Inside the thigh shell of a wearable chair, something soft must lie between each flat side wall and the wearer's thigh. From the knee axis, each wall is flat from its open front edge, 48 mm forward, to about 15 mm back, where it begins to curve, and from 62 mm up to about 298 mm up at the back. Only the inner wall has a pocket in its flat, from 22 mm forward to 2 mm back and from 80 to 164 mm up, where a glued-in steel strip lies 1 mm below the face. The seat load goes into the shell's back wall, so a side sees only strap pull and swaying, taken as a quarter of 392 N, about 98 N; it meets clothing and sweat indoors, and 20 are needed a year.

The wall is flat but for that shallow pocket, which the foam bridges with glue all round it, so the pad can be a flat sheet glued on. I cut it from 8 mm foam, which needs no tool and is easily replaced when worn.

It covers nearly the whole flat: 60 mm wide, from 46 mm forward to 14 mm back, and 230 mm long, from 65 to 295 mm up. It stops 2 mm short of the front edge and 3 mm or more short of both ends, so the foam does not stand over the rims and get peeled by clothing. At the back it ends before the curve, where a flat sheet would lift.

Spread over 60 x 230 mm, 98 N is 7 kPa. That would crush soft upholstery foam, which gives way by 40% at about 2 to 4 kPa, so the sheet must be closed-cell polyethylene or EVA foam of about 30 kg/m³. This takes some 30 kPa before it gives way by a quarter, and it does not soak up sweat. The corners have a 5 mm radius, since square ones lift first.

The part in build123d (millimetres):

```python
"""Thigh pad."""

from build123d import *

PAD, PAD_U, PAD_V = 8, (-46, 14), (65, 295)


def rounded(corners):
    """A polygon through corners (a, b), or (a, b, radius) where it is rounded."""
    with BuildSketch() as face:
        Polygon(*[c[:2] for c in corners], align=None)
        for c in corners:
            if len(c) > 2 and c[2]:
                fillet(face.vertices().sort_by_distance((*c[:2], 0))[0], c[2])
    return face.sketch


with BuildPart() as pad:
    extrude(rounded([(PAD_U[0], PAD_V[0], 5), (PAD_U[1], PAD_V[0], 5), (PAD_U[1], PAD_V[1], 5), (PAD_U[0], PAD_V[1], 5)]), PAD)

result = pad.part
```
